On the fixed 17 mm post of a robot's elbow, one part must be belt wheel, forearm hub and rotary joint for two vacuum lines, and swing 152 degrees either way. From the lower face of its lower bearing, two bearings of 26 mm outside fill 0 to 5 and 24 to 29 mm; O-rings on the post at 7.5, 14.5 and 21.5 mm need a 17.1 mm bore and part the lines, which open at 11 and 18 mm; a 15 mm belt of 5 mm pitch, centred at 8 mm, comes from a fixed 50-tooth wheel and must double the link's angle; a lid has a 51 mm opening at 22 to 24 mm; and the forearm lies on top at 27 mm, with a 32 mm centring hole, four M3 screws on a 41 mm circle and, midway between screws, air ports 20.5 mm either side, each sealed by a 4 x 1 mm O-ring sunk in this part. Belt pull reaches 302 N, vacuum 50 kPa; 20 a year, for cleanrooms.

Teeth, bearings and seals must share one axis, so I make them in one piece: turned from 6061, with the teeth cut afterwards, and hard-anodised because belt and O-rings rub on it.

Doubling the angle from 50 teeth takes 25. Under their grooves, 4.2 mm of wall remains round the lower bearing. A 43 mm collar above the teeth keeps the belt down, whose back measures 42.1 mm. Grooves that ended square against this collar would leave a cutter no run-out, and the belt's teeth would ride up at their ends. So they run on 1.5 mm into the collar, the radius of a 3 mm round-nosed cutter, and are open to its rim, because the cutter comes in from the side. Between these notches, 25 lands about 2 mm wide still hold the belt down.

The top widens to 50 mm, which leaves a gap of 0.5 mm in the lid's opening and gives room for ports and screws. A low pilot centres the forearm. The belt's torque is 302 x 0.0199 = 6 N m, or 73 N for each of the four screws.

From each port a 2 mm airway slants inward, outside the upper bearing, to its own level between the O-rings. There the bore is 0.6 mm wider, so that the rings slide past the holes' edges untouched when the sleeve is fitted. The steeper hole, to the 11 mm level, sets the length of this relief. If it tapered from 12 to 13 mm, the hole's sharp upper edge would come out on the taper at 12.7 mm, where the bore would measure 17.27 mm but a ring on the post 17.45 mm, and could nick the ring. So the relief keeps its full 17.7 mm from 9.5 to 13.2 mm, past this edge, which comes out at 13 mm, and tapers to 17.1 mm at 13.7 mm. The upper line's relief has the same shape, and each ring keeps at least 1.8 mm of plain bore to run on.

The part in CadQuery (millimetres):

```python
"""Elbow sleeve."""

import math
import cadquery as cq

JOINT_BEARING = (17, 26, 5)
FORE_Z = 821
SLEEVE_TEETH = 25
UPPER_PITCH = 5
UPPER_BELT_W = 15
UPPER_PULLEY_Z = 794
UPPER_PULLEY_W = UPPER_BELT_W + 1
SLEEVE_COLLAR_D = 43
JOINT_SPAN = 29
SEAL_BORE = 17.1
SEAL_PITCH = 7
GALLERY_LEVELS = [JOINT_SPAN / 2 + k * SEAL_PITCH for k in (-0.5, 0.5)]
GALLERY_RELIEF = [(-2.5, SEAL_BORE), (-1.5, SEAL_BORE + 0.6), (2.2, SEAL_BORE + 0.6), (2.7, SEAL_BORE)]  # height from a line's level, and the bore there; wide past both edges of the slanting holes
AIRWAY_D = 2
PORT_RECESS = (6.2, 0.8)
SLEEVE_FLANGE_D = 50
SLEEVE_PILOT = 32
PORT_X = 20.5
SLIP = 0.03
HTD = {3: (0.38, 0.8, 2), 5: (0.57, 1.17, 3.2)}  # by pitch: land under the pitch line, back over it, groove diameter
GROOVE_SUNK = {3: 0.25, 5: 0.55}  # by pitch: the groove's centre under the tips
CUTTER_D = 3  # round-nosed, for the grooves
BOTH = (-1, 1)
LEAD_IN = 0.4


def disc(d, z0, z1):
    return cq.Workplane("XY", origin=(0, 0, z0)).circle(d / 2).extrude(z1 - z0)


def pitch_d(teeth, pitch):
    return teeth * pitch / math.pi


def toothed(teeth, pitch, width):
    """The rim of an HTD pulley."""
    land, _, groove = HTD[pitch]
    tip = pitch_d(teeth, pitch) / 2 - land
    grooves = (
        cq.Workplane("XY")
        .polarArray(tip - GROOVE_SUNK[pitch], 0, 360, teeth)
        .circle(groove / 2)
        .extrude(width)
    )
    return cq.Workplane("XY").circle(tip).extrude(width).cut(grooves)


def run_out(teeth, pitch, z):
    """The cutter, come in from the side, at the end of the groove on the x axis."""
    middle, r = pitch_d(teeth, pitch) / 2 - HTD[pitch][0] - GROOVE_SUNK[pitch], CUTTER_D / 2
    return (
        cq.Workplane("XZ", origin=(0, 0, z))
        .moveTo(middle - r, 0)
        .threePointArc((middle - r * math.sqrt(0.5), -r * math.sqrt(0.5)), (middle, -r))
        .lineTo(SLEEVE_FLANGE_D / 2, -r)
        .lineTo(SLEEVE_FLANGE_D / 2, 0)
        .close()
        .revolve(360, (0, 0, 0), (1, 0, 0))
    )


def joint_bore():
    """Two bearing seats with their lead-ins, and the land on which the O-rings run."""
    _, seat, width = JOINT_BEARING
    end = [
        (0, seat + 2 * LEAD_IN),
        (LEAD_IN, seat),
        (width, seat),
        (width, seat - 2.5),
        (width + 0.5, seat - 2.5),
        (width + 0.5, SEAL_BORE + 1),
        (width + 1.4, SEAL_BORE),
    ]
    galleries = [(level + z, d) for level in GALLERY_LEVELS for z, d in GALLERY_RELIEF]
    bore = end + galleries + [(JOINT_SPAN - z, d) for z, d in end[::-1]]
    return (
        cq.Workplane("XZ")
        .polyline([(0, 0), *((d / 2, z) for z, d in bore), (0, JOINT_SPAN)])
        .close()
        .revolve(360, (0, 0, 0), (0, 1, 0))
    )


def port_hole(s, level, top):
    """From the floor of a port's recess, slanting down to its gallery."""
    mouth = cq.Vector(0, s * PORT_X, top - PORT_RECESS[1])
    way = mouth - cq.Vector(0, s * SEAL_BORE / 2, level)
    start = mouth + way.normalized() * AIRWAY_D
    return (
        cq.Workplane(cq.Plane(origin=start, xDir=(1, 0, 0), normal=way))
        .circle(AIRWAY_D / 2)
        .extrude(-(way.Length + 2 * AIRWAY_D))
    )


flange = FORE_Z - UPPER_PULLEY_Z
sleeve = (
    toothed(SLEEVE_TEETH, UPPER_PITCH, UPPER_PULLEY_W)
    .union(disc(SLEEVE_COLLAR_D, UPPER_PULLEY_W, flange))
    .union(disc(SLEEVE_FLANGE_D, flange - 8, flange))
    .union(disc(SLEEVE_PILOT - SLIP, flange, JOINT_SPAN))
    .faces(">Z")
    .edges()
    .chamfer(LEAD_IN)
    .cut(joint_bore())
)

notch = run_out(SLEEVE_TEETH, UPPER_PITCH, UPPER_PULLEY_W)
for k in range(SLEEVE_TEETH):
    sleeve = sleeve.cut(notch.rotate((0, 0, 0), (0, 0, 1), 360 * k / SLEEVE_TEETH))

recesses = (
    cq.Workplane("XY", origin=(0, 0, flange))
    .pushPoints([(0, s * PORT_X) for s in BOTH])
    .circle(PORT_RECESS[0] / 2)
    .extrude(-PORT_RECESS[1])
)
sleeve = sleeve.cut(recesses)
for s, level in zip(BOTH, GALLERY_LEVELS):
    sleeve = sleeve.cut(port_hole(s, level, flange))

sleeve_holes = (
    cq.Workplane("XY", origin=(0, 0, flange))
    .polarArray(41 / 2, 45, 360, 4)
    .circle(3 / 2)
    .extrude(-8)
)
result = sleeve.cut(sleeve_holes)
```
